Needed: the fixed left half of a survey drone's tailplane, 200 a year, which takes up to 15 N of air load and passes it to a 6 mm carbon tube and to a central spine. With x from the aircraft's centre and y aft of the leading edge at the root, it butts on the spine at x = 13 with a symmetrical section 182 mm long and 21 mm thick; the tube lies on the chord plane at y = 93 and ends at x = 240, and an elevator from x = 45 to 236 turns 20 degrees about y = 140 on 3 mm hinge pins at x = 75 and 215. A servo of 23 × 12 × 25 mm lies inside with its output facing outboard at x = 45, y = 55, its lead goes to the spine, and a separate skin closes the underside except for the corner with servo and lead, inboard of x = 57 and ahead of y = 72.

This half sits far behind the centre of gravity, so every gram counts. I mould it in foam as an upper skin of 3.6 mm with two ribs, at x = 135 and 215, and let the tube take the bending.

All pockets open downward, so the core draws out. The tube is then laid in from below before the lower skin closes it. The skin leaves the servo's corner open, so servo and lead go in from below after it, and the arm reaches out there. The tube's notch is 6.1 mm wide, and a foam web above ties it to the upper skin.

The servo's pocket has 0.3 mm of play ahead of and behind the case and runs on outboard, so that the arm can swing. A second pocket near the root leads its cable to the spine.

The elevator's bay ends 1 mm ahead of the hinge line, with 1.5 mm free at each end. Foam is left full at both hinges for holes of 3.1 mm. The tip, at x = 297, is rounded in plan and thins to 6 mm.

The part in CadQuery (millimetres):

```python
"""Left tailplane. The leading edge at the root lies at y = 840, and z counts from the chord plane."""

import math
import cadquery as cq

DRAFT = 1.5
TAILPLANE = [(13, 840, 1022, 20, 0), (90, 840, 1022, 20, 0), (160, 843, 1022, 19, 0), (220, 850, 1021, 18, 0),
             (260, 866, 1020, 15, 0), (283, 891, 1019, 12, 0), (293, 922, 1018, 8, 0), (297, 960, 1018, 5, 0)]
TRAILING_EDGE = 3.2
GLUE = 0.1  # bond line
SKIN = 3.5
UPPER_SKIN = 3.6
RIB = 3.5
LEDGE = 4
SPAR_Z = 10
HINGE_D, HINGE_LONG, HINGE_GAP, END_GAP = 3, 16, 1, 1.5
SPINE_X = TAILPLANE[0][0]
ELEVATOR_X, ELEVATOR_HINGE, ELEVATOR_HINGES, ELEVATOR_HORN_X = (45, 236), (980, 0), (75, 215), 49
TAIL_SKIN, TAIL_RIBS = [(57, 852), (160, 855), (220, 862), (262, 881), (275, 905), (275, 973), (3, 973), (3, 912), (57, 912)], (135, 215)
TAIL_SPAR_D = 6
TAIL_SPAR_Y = 933
TAIL_SPAR_LONG = 480
SMALL_SERVO = (23, 12, 25)
SERVO_NOSE = 6.5
SERVO_LUG = 6
ARM_LIFT = 4
LINK = 85
ELEVATOR_SERVO_Z = -1.5


def about(middle, size):
    return middle - size / 2, middle + size / 2


def wider(span, by):
    return span[0] - by, span[1] + by


def block(x, y, z, draft=0):
    """A pad or pocket. Each size is (from, to); it is extruded along z."""
    long, wide, high = x[1] - x[0], y[1] - y[0], z[1] - z[0]
    base = cq.Workplane("XY", origin=(sum(x) / 2, sum(y) / 2, z[0])).rect(long, wide)
    if not draft:
        return base.extrude(high)
    back = 2 * high * math.tan(math.radians(draft))
    return base.workplane(offset=high).rect(long - back, wide - back).loft(ruled=True)


def inset(corners, by, z, draft):
    """A drafted pad that stands back from an outline."""
    plans = []
    for height in z:
        plan = cq.Wire.makePolygon([cq.Vector(x, y, height) for x, y in corners], close=True)
        back = by + abs(height - z[0]) * math.tan(math.radians(draft))
        if back:
            plan = plan.offset2D(-back, "intersection")[0]
        plans.append(plan)
    return cq.Workplane(obj=cq.Solid.makeLoft(plans, True))


def faired(rows, count):
    """Rows at even steps, on curves that pass through the given ones and never overshoot them."""
    steps = [math.hypot(b[0] - a[0], max(abs(v - u) for u, v in zip(a[1:3], b[1:3]))) ** 0.7 for a, b in zip(rows, rows[1:])]
    rates = [[(v - u) / h for u, v in zip(a, b)] for a, b, h in zip(rows, rows[1:], steps)]
    slopes = [rates[0], *([2 * p * q / (p + q) if p * q > 0 else 0 for p, q in zip(a, b)] for a, b in zip(rates, rates[1:])), rates[-1]]
    out = []
    for i in range(count - 1):
        s, k = i * sum(steps) / (count - 1), 0
        while s > steps[k]:
            s, k = s - steps[k], k + 1
        t, h = s / steps[k], steps[k]
        out.append([(1 + 2 * t) * (1 - t) ** 2 * a + t * (1 - t) ** 2 * h * p + t * t * (3 - 2 * t) * b + t * t * (t - 1) * h * q
                    for a, b, p, q in zip(rows[k], rows[k + 1], slopes[k], slopes[k + 1])])
    return [*out, rows[-1]]


def ordinate(s, thickness, side):
    """Height of an aerofoil's upper (1) or lower (-1) face at the share s of its chord."""
    half = 5 * thickness * (0.2969 * math.sqrt(s) - 0.126 * s - 0.3516 * s ** 2 + 0.2843 * s ** 3 - 0.1036 * s ** 4)
    return side * (half + TRAILING_EDGE * s / 2)


def aerofoil(x, lead, trail, thickness, rise):
    chord = trail - lead
    shares = [(1 - math.cos(k * math.pi / 20), -1 if k > 0 else 1) for k in range(-10, 11)]
    points = [cq.Vector(x, lead + s * chord, rise + ordinate(s, thickness, side)) for s, side in shares]
    return cq.Wire.assembleEdges([cq.Edge.makeSpline(points, parameters=list(range(21))), cq.Edge.makeLine(points[-1], points[0])])


def surface(rows, count):
    return cq.Workplane(obj=cq.Solid.makeLoft([aerofoil(*row) for row in faired(rows, count)]))


def under_skin(rows, count, side):
    """All that lies below the inner face of a flying surface's upper (1) or lower (-1) skin."""
    sections, skin = [], UPPER_SKIN if side > 0 else SKIN
    for x, lead, trail, thickness, rise in faired(rows, count):
        chord, x, points = trail - lead, x - 15 * (x == rows[0][0]), []
        for s in (1 - math.cos((k + 0.5) * math.pi / 20) for k in range(1, 10)):
            z, ahead = (ordinate(share, thickness, side) for share in (s, s - 1 / chord))
            points.append(cq.Vector(x, lead + s * chord, rise + z - side * skin * math.hypot(1, z - ahead)))
        base = [points[-1], *(cq.Vector(x, p.y, -60) for p in (points[-1], points[0])), points[0]]
        sections.append(cq.Wire.assembleEdges([cq.Edge.makeSpline(points, parameters=list(range(9))),
                                               *(cq.Edge.makeLine(a, b) for a, b in zip(base, base[1:]))]))
    return cq.Workplane(obj=cq.Solid.makeLoft(sections))


def servo_pocket(size, top_x, axis_y, z):
    """For a servo that lies with its output pointing outboard."""
    long, _, high = size
    y = wider((axis_y + SERVO_NOSE - long, axis_y + SERVO_NOSE), 0.3)
    return block((top_x - high - 0.3, top_x + 8), y, z).union(block(about(top_x - 8, 4), wider(y, SERVO_LUG), z))


def spar_notch(y, z, d, x):
    bore = cq.Workplane("YZ", origin=(x[0], y, z)).circle(d / 2).extrude(x[1] - x[0])
    return bore.union(block(x, about(y, d), (-15, z)))


def skin_seat():
    """The recess in the underside of the tailplane that its lower skin fills."""
    return inset(TAIL_SKIN, 0, (SPAR_Z, -30), -DRAFT).intersect(under_skin(TAILPLANE, 18, -1))


def rib_bays(outline, room, ribs, lands):
    """The pockets between ribs and lands, under the upper skin."""
    bays = inset(outline, LEDGE, (-15, 35), DRAFT)
    for x, y in [*((about(x, RIB), (-10, 1100)) for x in ribs), *lands]:
        bays = bays.cut(block(x, y, (-16, 36), draft=-0.5))
    return bays.intersect(room)


def hinge_lands(stations, hinge):
    return [(about(x, 10), about(hinge[0], 2 * HINGE_LONG + 10)) for x in stations]


def hinge_holes(stations, hinge):
    """Drilled from the hinge line forward."""
    return (cq.Workplane("XZ", origin=(0, hinge[0], 0))
            .pushPoints([(x, hinge[1]) for x in stations])
            .circle((HINGE_D + GLUE) / 2)
            .extrude(HINGE_LONG + 1))


def tailplane_outside():
    return surface(TAILPLANE, 18).cut(block(wider(ELEVATOR_X, END_GAP), (ELEVATOR_HINGE[0] - HINGE_GAP, 1050), (-20, 20)))


def tailplane_hollow():
    span = (SPINE_X - 5, TAIL_SPAR_LONG / 2 + 1)
    lands = [(about(SPINE_X, 12), (840, 1022)), (wider(span, -2), about(TAIL_SPAR_Y, RIB)), *hinge_lands(ELEVATOR_HINGES, ELEVATOR_HINGE)]
    return (spar_notch(TAIL_SPAR_Y, 0, TAIL_SPAR_D + GLUE, span)
            .union(servo_pocket(SMALL_SERVO, ELEVATOR_HORN_X - ARM_LIFT, ELEVATOR_HINGE[0] - LINK, (-15, ELEVATOR_SERVO_Z + SMALL_SERVO[1] / 2)))
            .union(block((span[0], 28), (852, 884), (-15, 2)).edges("|Z").fillet(3))
            .union(skin_seat())
            .union(rib_bays(TAIL_SKIN, under_skin(TAILPLANE, 18, 1), TAIL_RIBS, lands)))


def make_left_tailplane():
    return tailplane_outside().cut(tailplane_hollow()).cut(hinge_holes(ELEVATOR_HINGES, ELEVATOR_HINGE))


result = make_left_tailplane()
```
